Design the panel that closes the opening in a pool robot's end face and gives it a sunken, louvred look. With y from the robot's centre and z from the pool floor, the face lies at y -207 at the shells' seam, z 205, and leans back 1° above and below it. Its opening is 314 mm wide, from z 149.5 to 238.5 in the middle, with well-rounded corners and with upper and lower edges that bow outward on radii of 1100 and 1500 mm, in a 3 mm wall split into an upper and a lower shell that close round the panel. Behind it stands the chassis' end wall, at y -166 at z 192 and sloping about 11° outward toward the top. A flange along its rim, from z 215 to 218, stands out to y -176.5. Only a hand pressing on the panel loads it. It lies in sun and chlorinated water, and 24,000 are needed a year.

Because the two shells close round the opening, the panel needs no screws. A flange 2 mm thick runs round it and overlaps the opening's edge by 2.5 mm from behind. Three ribs on its back reach the sloping chassis wall, so a hand can't push it in.

It is moulded in ASA, for the sun. The form is a shallow tray, with its floor 26 mm behind the end face and 2.5 mm thick. It fits the opening with 0.25 mm all round.

Six curved slats stand 15 mm off the floor, and taper from about 2.1 mm at the root to 1.6 mm at the front edge. Five pairs of low upright ribs cross the floor behind them. Slats, ribs and tray walls all draw along y, so a plain two-part mould makes it.

CAD program (CadQuery, mm):

```python
"""Louvre panel."""

import math
import cadquery as cq

WALL = 3
DRAFT = 1
BODY_Y = 207
CROWN_R = 1100
KEEL_R = 3000
SEAM_Z = 205
RECESS_HALF, RECESS_TOP, RECESS_BOTTOM, RECESS_R, RECESS_Y, RECESS_WALL = 155.5, 237, 151, 25, 181, 2.5
SLATS, SLAT_Y, SLAT_TOP, SLAT_PITCH = 6, 196, (221, 217), (11.5, 9)
UPRIGHT_PITCH, UPRIGHT_PAIR = 65, 6
TUB_X, SHELF_Z, RIM_Z = 160, 124, 218
TUB_Y = (153, 171)  # on the shelf, at the rim


def rise(length, angle=DRAFT):
    return abs(length) * math.tan(math.radians(angle))


def along(y):
    """The plane at y, with x and z as its coordinates."""
    return cq.Plane(origin=(0, y, 0), xDir=(1, 0, 0), normal=(0, -1, 0))


def pad(y, spot, w, h, length):
    """A block, w x h on the plane at y, that narrows by its draft."""
    less = rise(length)
    return (
        cq.Workplane(along(y))
        .center(*spot)
        .rect(w, h)
        .workplane(offset=length)
        .rect(w - 2 * less, h - 2 * less)
        .loft(ruled=True)
    )


def inside_corner(edge):
    """Whether the edge bounds the recess floor, or joins a slat to the recess wall."""
    middle = edge.Center()
    return -SLAT_Y + 0.01 < middle.y < -RECESS_Y + 0.01 and abs(middle.z - SEAM_Z) > 0.1


def oval(y, half, mid, top, bottom, upper_r, lower_r, keel_r=KEEL_R):
    """A crowned section of the body, widest at the height mid."""
    section = cq.Workplane(along(y))
    for high, r, crown, power, lean in ((top - mid, upper_r, -CROWN_R, 2, 0), (bottom - mid, lower_r, keel_r, 2.7, rise(mid - bottom))):
        turns = [math.radians(a) for a in ((0, 4, 14, 30, 48, 66, 82) if power > 2 else (0, 12, 26, 42, 58, 74, 88))]
        side = [(half - r + r * math.cos(t) ** (2 / power) - lean * math.sin(t) ** (2 / power), math.sin(t) ** (2 / power)) for t in turns]
        side += [((half - r) * f, 1) for f in (0.86, 0.64, 0.34)]
        side = [(x, mid + (high + x * x / (2 * crown)) * f) for x, f in side]
        points = [*side, (0, mid + high), *[(-x, z) for x, z in side[::-1]]]
        steps = [0, 8, 18, 30, 42, 54, 65, 84, 116, 160, 210]
        ways = [(-rise(1), way * math.copysign(1, high)) for way in (1, -1)]
        section = section.spline(points, tangents=ways, parameters=steps + [420 - s for s in steps[-2::-1]], scale=False)
    return section.wire().val()


def recess(y, grow):
    return oval(y, RECESS_HALF + grow, SEAM_Z, RECESS_TOP + grow, RECESS_BOTTOM - grow, RECESS_R + grow, RECESS_R + 3 + grow, 1500)


def recess_body(*rows):
    return cq.Workplane(obj=cq.Solid.makeLoft([recess(y, grow) for y, grow in rows], True))


def slat(k):
    middle, end = (top - k * pitch for top, pitch in zip(SLAT_TOP, SLAT_PITCH))
    reach, rows = RECESS_HALF + 5, []
    for y, t in ((-SLAT_Y, 0.8), (-RECESS_Y + 1, 1.05)):
        row = (
            cq.Workplane(along(y))
            .moveTo(-reach, end + t)
            .spline([(0, middle + t), (reach, end + t)], includeCurrent=True)
            .lineTo(reach, end - t)
            .spline([(0, middle - t), (-reach, end - t)], includeCurrent=True)
            .close()
        )
        rows.append(row.val())
    return cq.Workplane(obj=cq.Solid.makeLoft(rows, True))


def tub_x(z):
    return TUB_X - rise(RIM_Z - z)


front, flange, back = -BODY_Y + 1, -BODY_Y + WALL + 1.2, -RECESS_Y + RECESS_WALL
panel = (
    recess_body((front, 1.25), (flange, 1.3))
    .union(recess_body((flange, 4), (flange + 2, 3.9)))
    .union(recess_body((flange + 2, 2.1), (back, 0.5)))
    .cut(recess_body((front - 1, 0.05), (-RECESS_Y, -1.8)))
)

inside = recess_body((-SLAT_Y - 1, 0.5), (-RECESS_Y + 1.5, -0.7))
slats = cq.Workplane().add([slat(k).intersect(inside).val() for k in range(SLATS)])
panel = panel.union(slats)
panel = panel.edges().filter(inside_corner).fillet(RECESS_WALL / 4)

uprights = [
    pad(-RECESS_Y + 1, (k * UPRIGHT_PITCH + s * UPRIGHT_PAIR / 2, 195), 1.8, 100, 4)
    for k in range(-2, 3)
    for s in (-1, 1)
]
panel = panel.union(cq.Workplane().add([upright.intersect(inside).val() for upright in uprights]))

# ribs that bear on the chassis
tub = (
    cq.Workplane("XY", origin=(0, 0, SHELF_Z))
    .rect(2 * tub_x(SHELF_Z), 2 * TUB_Y[0])
    .workplane(offset=RIM_Z - SHELF_Z)
    .rect(2 * tub_x(RIM_Z), 2 * TUB_Y[1])
    .loft(ruled=True)
)
ribs = [pad(back - 1, (x, 192), 2, 40, -22).cut(tub) for x in (-100, 0, 100)]
panel = panel.union(cq.Workplane().add([rib.val() for rib in ribs]))

result = panel
```
